- Lid over the encoder and wiring of a servo motor; opened for repairs, so it must come off and reseal.
- Datum: joint face of the housing it closes, z outward, y up.
- Housing: 96 mm H8 bore, 4.5 mm deep. A 96×2 O-ring lies in a recess 1.5 mm deep round its mouth.
- Four M4 threads, 10 mm deep, at (±53.5, ±19).
- The housing's end is a cross 119 mm across flats. Each flat is 73 mm wide, and the four corner hollows have 8 mm radii.
- A wiring socket stands out to z = 3.5, within 38 mm of the axis.
- The wiring runs at 300 V. The housing is earthed, and the lid must take its earth from it through the screws.
- Outside: a flat place for a 60×40 mm label, and no more than 15 mm of added length.
- IP54, -29 to 40 °C air, warm housing.
- 1,500 a year.

The lid has to seal, centre itself and clear a socket that stands proud of the joint. It is a gravity die casting in A356, turned only on the joint side, then drilled and painted. The joint side and the four screw seats are masked from the paint: bare metal there earths the lid, and the spigot can have as little as 0.03 mm of room a side.

A 95.94 mm spigot, 4 mm high, enters the 96 mm bore and stops 0.5 mm short of its bottom. The flat face can therefore close on the O-ring and squeeze it from 2 to 1.5 mm.

The inside is hollowed to z = 6.7 over a radius of about 43 mm, 3.2 mm clear of the socket. A 4 mm wall behind it brings the cover to 10.7 mm.

The outline follows the housing, with 1° draft. Screw heads bear at z = 6 in 8 mm counterbores and lie 0.7 mm below the surface. M4×14 screws then have 8 mm of thread. The middle stays flat for the label.

CAD program (CadQuery, mm):

```python
"""Rear cover."""

import cadquery as cq

COVER_LEN = 10.7
FRAME = 119  # across flats
FLAT = 73
SCALLOP_APEX = 37.5  # where the two walls of a scallop would meet
SCALLOP_R = 8
EDGE_R = 1.2
DRAFT = 1
STOCK = 1.5  # on machined faces of the castings
LEAD_IN = 0.5
NOSE_R = 0.4  # left in turned corners
FLANGE = 128
CLEAR = {2.5: 2.9, 3: 3.4, 4: 4.5, 5: 5.5, 6: 6.6}
COUNTERBORE = {4: 8, 5: 10, 6: 11}
REAR_SPIGOT = 95.94
REAR_SPIGOT_H = 4
COVER_SCREWS = [(a * 53.5, b * 19) for a, b in ((1, 1), (-1, 1), (-1, -1), (1, -1))]
COVER_SEAT = 6
COVER_WALL, COVER_ROOM_R = 4, 43.5


def frame():
    """The cross with four scallops."""
    half, flat, apex = FRAME / 2, FLAT / 2, SCALLOP_APEX
    quarter = [(half, flat), (apex, apex), (flat, half)]
    corners = (
        quarter
        + [(-y, x) for x, y in quarter]
        + [(-x, -y) for x, y in quarter]
        + [(y, -x) for x, y in quarter]
    )
    return (
        cq.Sketch()
        .polygon([*corners, corners[0]])
        .vertices("not (>X or <X or >Y or <Y)")
        .fillet(SCALLOP_R)
        .reset()
        .vertices(">X or <X or >Y or <Y")
        .fillet(EDGE_R)
        .reset()
    )


# The drafted body, faced off at z = 0
cover = (
    cq.Workplane("XY", origin=(0, 0, -STOCK))
    .placeSketch(frame())
    .extrude(COVER_LEN + STOCK, taper=DRAFT)
    .faces(">Z")
    .edges()
    .fillet(0.8)
)
facing = (
    cq.Workplane("XY")
    .box(FLANGE, FLANGE, 2 * STOCK, centered=(True, True, False))
    .translate((0, 0, -2 * STOCK))
)
cover = cover.cut(facing)

# The turned spigot
spigot = (
    cq.Workplane("XY")
    .circle(REAR_SPIGOT / 2)
    .extrude(-REAR_SPIGOT_H)
    .faces("<Z")
    .edges()
    .chamfer(LEAD_IN)
)
cover = (
    cover.union(spigot)
    .edges(cq.selectors.NearestToPointSelector((0, 0, 0)))
    .fillet(NOSE_R)
)

# The room inside
mouth = -REAR_SPIGOT_H - STOCK
roof = COVER_LEN - COVER_WALL
room = (
    cq.Workplane("XZ")
    .polyline([(0, mouth), (COVER_ROOM_R, mouth), (COVER_ROOM_R - 0.6, roof), (0, roof)])
    .close()
    .revolve(360, (0, 0, 0), (0, 1, 0))
    .faces(">Z")
    .edges()
    .fillet(3)
)
cover = cover.cut(room)

# The screws' heads bear at COVER_SEAT
result = (
    cover.copyWorkplane(cq.Workplane("XY", origin=(0, 0, COVER_LEN)))
    .pushPoints(COVER_SCREWS)
    .cboreHole(CLEAR[4], COUNTERBORE[4], COVER_LEN - COVER_SEAT)
)
```
